Operators must see the work but not reach a moving ram from the left or from behind, so the press needs a fixed screen there, 50 a year, for indoor use. From the ram's axis, at the level of the guard's floor, moving parts on this side reach a radius of 52.5 mm; the frame's side is at x −135, its column begins at y 120 and has M5 threads at y 138, z 70, 230 and 390, and the jaw's underside is at z 428. A front post 20 mm wide and 30 mm deep stands with its outer face at x −277 and its front at y −131; a 20 mm square rail runs back from its top, with its outer face in line. The screen bears only its own weight and a person's lean.

Side and back in one sheet leave no corner joint to weld. The panel is 2 mm DC01, laser cut and folded: 253 mm along the side, 142 mm across to the column, then a tab along the column's side with three 5.5 mm screw holes. At 434 mm high the side passes the jaw's underside by 6 mm, but with an open top an arm could still reach over it and down the 122 mm gap between the rail and the jaw. So the back wall's top folds forward into a lid, 129 mm wide and 253 mm deep. It laps the rail by 15 mm and is welded to it. The 8 mm slit left beside the jaw admits a fingertip at most, and is 82 mm from the moving parts. The lid covers the rail from above, so the rail is welded to its post before the panel goes on.

For sight it has upright slots 42 mm long. Their 12 mm width admits a finger but no hand. The nearest slot is about 160 mm from the moving parts, well beyond a finger's reach. Five staggered rows at 76 mm pitch keep sound metal between the slots.

The lid's fold also stiffens the back wall's top edge. Slits at its ends keep that bend clear of the upright ones. The tab is folded first, then the lid, and the side last. Outline and slots are brushed to a 0.3 mm break.

The model, in CadQuery:

```python
"""Left guard panel. Its origin is level with the guard's floor, 65 behind the ram's axis."""

import cadquery as cq

CLEAR = {3: 3.4, 4: 4.5, 5: 5.5, 6: 6.6, 8: 9, 10: 11, 12: 13.5}
BEND_RELIEF = 2
BRUSHED = 0.3  # laser-cut edges that a hand meets are broken by this much
FRAME_W = 270
AXIS_Y, THROAT = -65, 120
COLUMN_Y = AXIS_Y + THROAT
GUARD_X = 279
GUARD_Y = -196
GUARD_H = 434
GUARD_T = 2
GUARD_BACK_Y = COLUMN_Y + GUARD_T
GUARD_LID_X = (143, 272)  # from 8 beside the jaw to 15 over the rail
GUARD_TAB = 30
GUARD_SLOT_W, GUARD_SLOT_L, GUARD_ROWS, GUARD_ROW_H, GUARD_ROW_PITCH = 12, 42, 5, 65, 76
SIDE_SLOT_Y, SIDE_SLOT_PITCH, SIDE_SLOTS = -60, 45, 5
REAR_SLOT_X, REAR_SLOT_PITCH, REAR_SLOTS = 206, 50, 2
GUARD_SCREW_Y = 73
GUARD_SCREW_H = (70, 230, 390)

BEND_IN = GUARD_T  # inside and outside radii of the bends
BEND_OUT = BEND_IN + GUARD_T
TAB_X = FRAME_W / 2 + GUARD_T
TAB_END_Y = COLUMN_Y + GUARD_TAB
LID_W = GUARD_LID_X[1] - GUARD_LID_X[0]


def guard_slots(middle, pitch, count):
    """Staggered rows: every second row has one slot fewer."""
    return [(middle + (k - (count - row % 2 - 1) / 2) * pitch, GUARD_ROW_H + row * GUARD_ROW_PITCH)
            for row in range(GUARD_ROWS) for k in range(count - row % 2)]


def relief_depth(t):
    """A relief runs just past the bend."""
    return 2 * t + 1


def is_cut_edge(edge):
    """The square edges along both faces of the sheet, without the bend lines and the edges across its thickness."""
    length, y = edge.Length(), edge.Center().y
    at_free_end = any(abs(y - end) < 0.01 for end in (GUARD_Y, TAB_END_Y))
    bend_line = not at_free_end and any(abs(length - bend) < 0.01 for bend in (GUARD_H, LID_W))
    return not bend_line and abs(length - GUARD_T) > 0.01


def make_right_guard_panel():
    # side, back and tab, folded from one sheet
    panel = (
        cq.Workplane("XY")
        .moveTo(GUARD_X, GUARD_Y)
        .lineTo(GUARD_X, GUARD_BACK_Y - BEND_OUT)
        .tangentArcPoint((GUARD_X - BEND_OUT, GUARD_BACK_Y), relative=False)
        .lineTo(TAB_X + BEND_IN, GUARD_BACK_Y)
        .tangentArcPoint((TAB_X, GUARD_BACK_Y + BEND_IN), relative=False)
        .lineTo(TAB_X, TAB_END_Y)
        .lineTo(TAB_X - GUARD_T, TAB_END_Y)
        .lineTo(TAB_X - GUARD_T, COLUMN_Y + BEND_OUT)
        .tangentArcPoint((TAB_X - GUARD_T + BEND_OUT, COLUMN_Y), relative=False)
        .lineTo(GUARD_X - BEND_OUT, COLUMN_Y)
        .tangentArcPoint((GUARD_X - GUARD_T, COLUMN_Y - BEND_IN), relative=False)
        .lineTo(GUARD_X - GUARD_T, GUARD_Y)
        .close()
        .extrude(GUARD_H)
    )

    # lid, folded forward onto the rail, with a relief at each end of its bend
    depth = relief_depth(GUARD_T)
    relief = (
        cq.Workplane("XY")
        .box(LID_W + 2 * BEND_RELIEF, GUARD_T, depth, centered=False)
        .translate((GUARD_LID_X[0] - BEND_RELIEF, COLUMN_Y, GUARD_H - depth))
    )
    lid = (
        cq.Workplane("YZ", origin=(GUARD_LID_X[0], 0, 0))
        .moveTo(GUARD_Y, GUARD_H + GUARD_T)
        .lineTo(GUARD_BACK_Y - BEND_OUT, GUARD_H + GUARD_T)
        .tangentArcPoint((GUARD_BACK_Y, GUARD_H - BEND_IN), relative=False)
        .lineTo(GUARD_BACK_Y, GUARD_H - 2 * depth)
        .lineTo(COLUMN_Y, GUARD_H - 2 * depth)
        .lineTo(COLUMN_Y, GUARD_H - BEND_IN)
        .tangentArcPoint((COLUMN_Y - BEND_IN, GUARD_H), relative=False)
        .lineTo(GUARD_Y, GUARD_H)
        .close()
        .extrude(LID_W)
    )
    panel = panel.cut(relief).union(lid)

    side_slots = (
        cq.Workplane("YZ", origin=(GUARD_X - GUARD_T, 0, 0))
        .pushPoints(guard_slots(SIDE_SLOT_Y, SIDE_SLOT_PITCH, SIDE_SLOTS))
        .slot2D(GUARD_SLOT_L, GUARD_SLOT_W, 90)
        .extrude(GUARD_T)
    )
    rear_slots = (
        cq.Workplane("XZ", origin=(0, GUARD_BACK_Y, 0))
        .pushPoints(guard_slots(REAR_SLOT_X, REAR_SLOT_PITCH, REAR_SLOTS))
        .slot2D(GUARD_SLOT_L, GUARD_SLOT_W, 90)
        .extrude(GUARD_T)
    )
    panel = panel.cut(side_slots).cut(rear_slots)

    panel = panel.edges().filter(is_cut_edge).chamfer(BRUSHED)

    screw_holes = (
        cq.Workplane("YZ", origin=(TAB_X - GUARD_T, 0, 0))
        .pushPoints([(GUARD_SCREW_Y, h) for h in GUARD_SCREW_H])
        .circle(CLEAR[5] / 2)
        .extrude(GUARD_T)
    )
    return panel.cut(screw_holes)


result = make_right_guard_panel().mirror("YZ")
```
